Behind the see-through dome of a rescue drone, a frame joins the hull's front edge and gives the dome a seat that can be sealed and unscrewed. 20 a year; sun and salt spray.

Coordinates (x,y,z): x from the middle, y aft, z up from the floor.

- Hull skin, 2 thick, and dome, 1.5 thick, share one outer surface. It is 106 wide at y = -283, 128 at -255 and 140 at -220.
- Seen from the side, they meet along (y,z): (-259,265), (-244,249), (-275,230), (-279,188), (-241,141), (-194,139), (-194,116), (-215,116), with these corners rounded to radii of 15, 10, 30, 55, 45, 10, 10 and 10.
- Foam tape 1 thick seals the dome; squeeze 40% at most.
- M3 dome screws, seven a side, lie on lines from (0,-240,200) through (±18,-265,264), (±49,-258,249), (±52,-279,221), (±51,-280,187), (±47,-256.5,151.5), (±52,-226,134), (±58,-205,127).
- A camera at (-9,-256,203) looks from 20° up to straight down.
- A beacon with a 10 mm stem enters below at y = -188.

The seat must follow a doubly curved nose on both sides of a winding joint. At twenty a year that is a print, in ASA for the sun.

The frame is a band 5 thick, with its face 2.2 below the outer surface. Behind the joint it laps 9.5 under the hull skin, with 0.2 for glue; the flats leave about 6 of that lap on the flanks, where the nose is widest, and about 5 at the joint's upper rear corners. Ahead of the joint it is the dome's flange, where the tape has a gap of 0.7 and is squeezed by 30%.

The fourteen holes for threaded inserts are blind: they go 3.8 deep and leave 1.2, so water cannot follow a screw inside. Each insert stands 0.6 proud, and stops the dome before the tape is squeezed beyond 40%.

The middle is left open for the camera, from the top of the nose round to the underside. The opening's walls are cut as a funnel, so they stand roughly square to the skin and leave no thin edge. Flats blunt the outer rims.

The part in CadQuery (millimetres):

```python
"""Nose frame. Bonded inside the shells' front edge; its free half is the dome's flange, with blind holes for the inserts. Flats blunt its edges."""

import math
import cadquery as cq

SEAM = 206
WALL = 2
BOND = 0.2
LEAN = 1.5
SPINE_HALF = 26
HULL = [  # y, half width, keel, widest line, back, spine above the back, fullness above and below
    (-308, 6, 220, 226, 232, 0, 2, 2), (-306, 21, 207, 224, 241, 0, 2.2, 2.2), (-300, 37, 193, 220, 250, 0, 2.5, 2.5),
    (-283, 53, 168, 211, 260, 0, 2.6, 2.8), (-255, 64, 141, 206, 267, 0, 2.6, 2.9), (-220, 70, 119, 206, 275, 0, 2.6, 3.6),
    (-170, 72, 102, 206, 283, 0, 2.5, 5.5), (-124, 73, 96, 206, 287, 2, 2.5, 6), (-30, 73, 96, 206, 286, 9, 2.5, 6),
    (80, 73, 96, 206, 276, 20, 2.6, 6), (153, 73, 96, 206, 267, 28, 2.8, 6), (185, 70, 98, 206, 264, 30, 3, 5),
    (215, 63, 102, 206, 262, 31, 3.4, 2.8), (242, 57, 106, 206, 261, 31, 3.8, 2.2), (262, 52, 109, 206, 260, 31, 3.8, 2.1)]
BEACON_Y = -188
BEACON_HOLE = 10.2
DOME_WALL = 1.5
FLANGE_LAP = 10
FLANGE_T = 5
FLANGE_HALF = 56.5
FLANGE_FRONT = -287
FLANGE_REAR = -245
INSERT_TOP = DOME_WALL + 0.1  # below the outer surface: the inserts stand proud of the flange and limit the tape's squeeze to 40 %
DOME_EDGE = [(-259, 300, 0), (-259, 265, 15), (-244, 249, 10), (-275, 230, 30), (-279, 188, 55), (-241, 141, 45),
             (-194, 139, 10), (-194, 116, 10), (-215, 116, 10), (-224, 90, 0)]  # y, z, radius; corners as round as the trimming cutter
VIEW_Y, VIEW_Z, VIEW_DIP = -225, 190, 15
VIEW = [(32, -272, 258, 0), (45, -288, 215, 0), (42, -282, 175, 0), (33, -231, 124, 28)]  # corners of the flange's opening, and how far aft each one's wall leans
DOME_SCREWS = [(18, -265, 264), (49, -258, 249), (52, -279, 221), (51, -280, 187), (47, -256.5, 151.5), (52, -226, 134), (58, -205, 127)]
X = cq.Vector(1, 0, 0)
Y = cq.Vector(0, 1, 0)


def block(x0, x1, y0, y1, z0, z1):
    return cq.Workplane().box(x1 - x0, y1 - y0, z1 - z0, centered=False).translate((x0, y0, z0))


def hole(place, d, depth):
    """A hole's tool that starts at the place and runs down its z."""
    return cq.Workplane(place).circle(d / 2).extrude(-depth)


def polar(r, angle):
    return r * math.cos(math.radians(angle)), r * math.sin(math.radians(angle))


def rounded(sketch, corners):
    """A closed outline through corners (x, y, radius), drawn on a workplane."""
    points = [cq.Vector(x, y, 0) for x, y, _ in corners]
    for k, (p, (_, _, r)) in enumerate(zip(points, corners)):
        back, on = (points[k - 1] - p).normalized(), (points[(k + 1) % len(points)] - p).normalized()
        half = back.getAngle(on) / 2
        start, end = p + back * (r / math.tan(half)), p + on * (r / math.tan(half))
        sketch = sketch.lineTo(start.x, start.y) if k else sketch.moveTo(start.x, start.y)
        if r:
            middle = p + (back + on).normalized() * (r / math.sin(half) - r)
            sketch = sketch.threePointArc((middle.x, middle.y), (end.x, end.y))
    return sketch.close()


def both_sides(corners):
    return corners + [(-x, y, r) for x, y, r in corners[::-1]]


def totals(steps):
    """The distance run before each step, and after the last."""
    run = [0]
    for step in steps:
        run.append(run[-1] + step)
    return run


def step_at(run, s):
    """The number of the step that distance s falls in."""
    return min(sum(start <= s for start in run), len(run) - 1) - 1


def evened(rows, count):
    """Rows at even steps, on curves through the given ones that never overshoot them."""
    steps = [math.hypot(b[0] - a[0], max(abs(v - u) for u, v in zip(a[1:5], b[1:5]))) for a, b in zip(rows, rows[1:])]
    rates = [[(v - u) / h for u, v in zip(a, b)] for a, b, h in zip(rows, rows[1:], steps)]
    slopes = [rates[0], *([2 * p * q / (p + q) if p * q > 0 else 0 for p, q in zip(a, b)] for a, b in zip(rates, rates[1:])), rates[-1]]
    run, out = totals(steps), []
    for i in range(count):
        s = i * run[-1] / (count - 1)
        k = step_at(run, s)
        t, h = (s - run[k]) / steps[k], steps[k]
        out.append([(1 + 2 * t) * (1 - t) ** 2 * a + t * (1 - t) ** 2 * h * p + t * t * (3 - 2 * t) * b + t * t * (t - 1) * h * q
                    for a, b, p, q in zip(rows[k], rows[k + 1], slopes[k], slopes[k + 1])])
    return out


def station(y, half, keel, widest, back, spine, n_up, n_down):
    """Points round one cross-section, from the keel; both halves lean in by the mould's draft."""
    quarters = []
    for high, n, count in ((keel - widest, n_down, 10), (back - widest, n_up, 15)):
        fine = []
        for k in range(201):
            c, s = polar(1, k * 0.45)
            r = (abs(c) ** n + s ** n) ** (-1 / n)
            x = (half - math.tan(math.radians(LEAN)) * abs(high) * r * s) * r * c
            fine.append(cq.Vector(x, y, widest + high * r * s + (high > 0) * spine * s / (1 + (x / SPINE_HALF) ** 6)))
        run = totals((b - a).Length for a, b in zip(fine, fine[1:]))
        spots = [(step_at(run, run[-1] * k / count), run[-1] * k / count) for k in range(count)]
        quarters.append([fine[i] + (fine[i + 1] - fine[i]) * ((s - run[i]) / (run[i + 1] - run[i])) for i, s in spots] + [fine[-1]])
    port = quarters[0][::-1] + quarters[1][1:]
    return port + [cq.Vector(-p.x, p.y, p.z) for p in port[-2:0:-1]]


def hoop(points):
    return cq.Wire.assembleEdges([cq.Edge.makeSpline(points, periodic=True, parameters=list(range(len(points) + 1)))])


def inward(net, depth):
    """A net of rings, moved square to its own surface."""
    return [[p - (net[min(i + 1, len(net) - 1)][k] - net[max(i - 1, 0)][k]).cross(ring[(k + 1) % len(ring)] - ring[k - 1]).normalized() * depth
             for k, p in enumerate(ring)] for i, ring in enumerate(net)]


stations = [station(*row) for row in evened(HULL, 32)]


def fuselage(inset=0):
    """The body without its arm stubs, so far inside the outer surface."""
    net = inward(stations, inset)
    nose, tail = [p + Y * inset for p in stations[0]], [cq.Vector(p.x, HULL[-1][0] + inset, p.z) for p in net[-1]]
    return cq.Solid.makeLoft([hoop(ring) for ring in (nose, *net[1:-1], tail)])


body = fuselage()
skin = max(body.Faces(), key=lambda face: face.Area())


def on_skin(start, toward):
    """The place where a line from inside meets the outer surface; z points out of it."""
    start, toward = cq.Vector(*start), cq.Vector(*toward)
    inside = cq.Edge.makeLine(start, start + (toward - start) * 2).intersect(body)
    point = max((v.Center() for v in inside.Vertices()), key=lambda p: (p - start).Length)
    normal = skin.normalAt(point).normalized()
    return cq.Plane(origin=point, xDir=Y - normal * normal.y, normal=normal)


def dome_screws():
    return [on_skin((0, -240, 200), (side * x, y, z)) for side in (1, -1) for x, y, z in DOME_SCREWS]


def beacon_place():
    return on_skin((0, BEACON_Y, SEAM), (0, BEACON_Y, 0))


def dome_side(margin):
    """All that lies ahead of the dome's edge, seen from the side, with a margin."""
    outline = DOME_EDGE + [(-340, DOME_EDGE[-1][1], 0), (-340, DOME_EDGE[0][1], 0)]
    return rounded(cq.Workplane("YZ"), outline).offset2D(margin).extrude(90, both=True)


def camera_view():
    """What the flange leaves open: a funnel from the middle of the nose, so that its walls stand square to the skin."""
    apex = cq.Plane(origin=(0, VIEW_Y, VIEW_Z), xDir=X, normal=(0, *polar(1, 180 + VIEW_DIP)))
    rays = [[apex.toLocalCoords(cq.Vector(*p)) for p in ((0, VIEW_Y + aft, VIEW_Z), corner)] for *corner, aft in VIEW]
    outlines = []
    for distance in (4, 100):
        corners = [a + (b - a) * ((distance - a.z) / (b.z - a.z)) for a, b in rays]
        sketch = cq.Workplane(apex).workplane(offset=distance)
        outlines.append(rounded(sketch, both_sides([(p.x, p.y, 0.6 * distance) for p in corners])).val())
    return cq.Workplane(obj=cq.Solid.makeLoft(outlines, True))


def nose(inset):
    return cq.Workplane(obj=fuselage(inset)).intersect(block(-90, 90, -330, -176, 80, 310))


part = (
    nose(WALL + BOND)
    .cut(cq.Workplane(obj=fuselage(WALL + BOND + FLANGE_T)))
    .intersect(dome_side(FLANGE_LAP - 0.5))
    .cut(camera_view())
    .cut(block(-90, 90, FLANGE_REAR, -200, SEAM, 310))
    .cut(block(FLANGE_HALF, 90, -300, FLANGE_REAR + 12, 80, 310))
    .cut(block(-90, -FLANGE_HALF, -300, FLANGE_REAR + 12, 80, 310))
    .cut(block(-90, 90, -300, FLANGE_FRONT, 80, 310))
)
for place in dome_screws():
    part = part.cut(hole(place, 4, INSERT_TOP + 4.4))
part = part.cut(hole(beacon_place(), BEACON_HOLE + 4, 12))

result = part
```
